This part takes the torque of a gearbox's first planetary stage, 0.49 N m at up to 3,200 rpm, to the sun of the second. Measured rearward from the output spindle's end face, a bronze bush with a 3 mm bore reaches 4 mm into the spindle; the second stage's gears run from 0.15 to 5.15 mm, and the first stage's planets and the motor's shaft with its 8 mm pinion begin at 8.55 mm. The second sun is 5 mm wide with a 3.98 mm bore. Three hardened 3 mm pins at 7.2 mm radius carry the first planets. The ring gear's teeth leave a 20.96 mm opening around it all. Everything runs in grease; 300 a year will be made.

With only 3.4 mm between the two stages, the disc can be 3.1 mm thick at most if it is to keep 0.15 mm from the gears on both sides. I turn disc and shaft in one piece from 42CrMo4, so that they run true.

The disc is 19.6 mm across and clears the ring's teeth by over 0.6 mm. Three holes, reamed to 2.975 mm, hold the planet pins by a press fit.

In front, a 4 mm shaft takes the sun with 0.02 mm of interference. A low 5.5 mm step stops the sun 0.15 mm off the disc. The shaft ends in a 2.97 mm pilot, which reaches 3.5 mm into the spindle's bush and keeps the carrier on the axis.

At the rear a recess, 8.6 mm wide and 0.8 mm deep, widens the gap to the motor's shaft and pinion to 0.95 mm, so that they can't rub.

The part in FreeCAD (millimetres):

```python
"""Planet carrier. The disc's front face lies on z = 0, 5.3 mm behind the spindle's end face, and z points to the rear."""

import FreeCAD as App
import Part
from FreeCAD import Vector

DOWEL_TIGHT = 2.975
MODULE = 0.4
GEAR_TEETH = 18
PLANETS = 3
GEAR_W = 5
GEAR_GAP = 0.15
SUN_SHAFT = 4
CARRIER_D, CARRIER_T, CARRIER_PILOT, CARRIER_PILOT_L = 19.6, 3.1, 2.97, 3.5
CARRIER_RECESS = (8.6, 0.8)  # keeps the carrier off the end of the motor's shaft and pinion
PLANET_R = MODULE * GEAR_TEETH


def half_section(rows):
    """Half the section of a round piece, from rows (diameter, z) or (diameter, z, chamfer)."""
    corners = [Vector(row[0] / 2, 0, row[1]) for row in rows]
    points = []
    for i, row in enumerate(rows):
        corner = corners[i]
        if len(row) == 3:
            for neighbour in (corners[i - 1], corners[(i + 1) % len(corners)]):
                direction = neighbour - corner
                direction.normalize()
                points.append(corner + direction * row[2])
        else:
            points.append(corner)
    return Part.Face(Part.makePolygon(points + [points[0]]))


def carrier_profile():
    sun = -GEAR_GAP - GEAR_W
    tip = sun - GEAR_GAP - CARRIER_PILOT_L
    return [(0, tip), (CARRIER_PILOT, tip, 0.3), (CARRIER_PILOT, sun), (SUN_SHAFT, sun, 0.3), (SUN_SHAFT, -GEAR_GAP), (SUN_SHAFT + 1.5, -GEAR_GAP), (SUN_SHAFT + 1.5, 0),
            (CARRIER_D, 0, 0.2), (CARRIER_D, CARRIER_T, 0.2), (0, CARRIER_T)]


carrier = half_section(carrier_profile()).revolve(Vector(0, 0, 0), Vector(0, 0, 1), 360)

recess = Part.makeCylinder(CARRIER_RECESS[0] / 2, CARRIER_RECESS[1] + 1, Vector(0, 0, CARRIER_T - CARRIER_RECESS[1]))
carrier = carrier.cut(recess)

hole = Part.makeCylinder(DOWEL_TIGHT / 2, CARRIER_T + 2, Vector(PLANET_R, 0, -1))
for i in range(PLANETS):
    carrier = carrier.cut(hole.rotated(Vector(0, 0, 0), Vector(0, 0, 1), i * 360 / PLANETS))

result = carrier
Part.show(result)
```
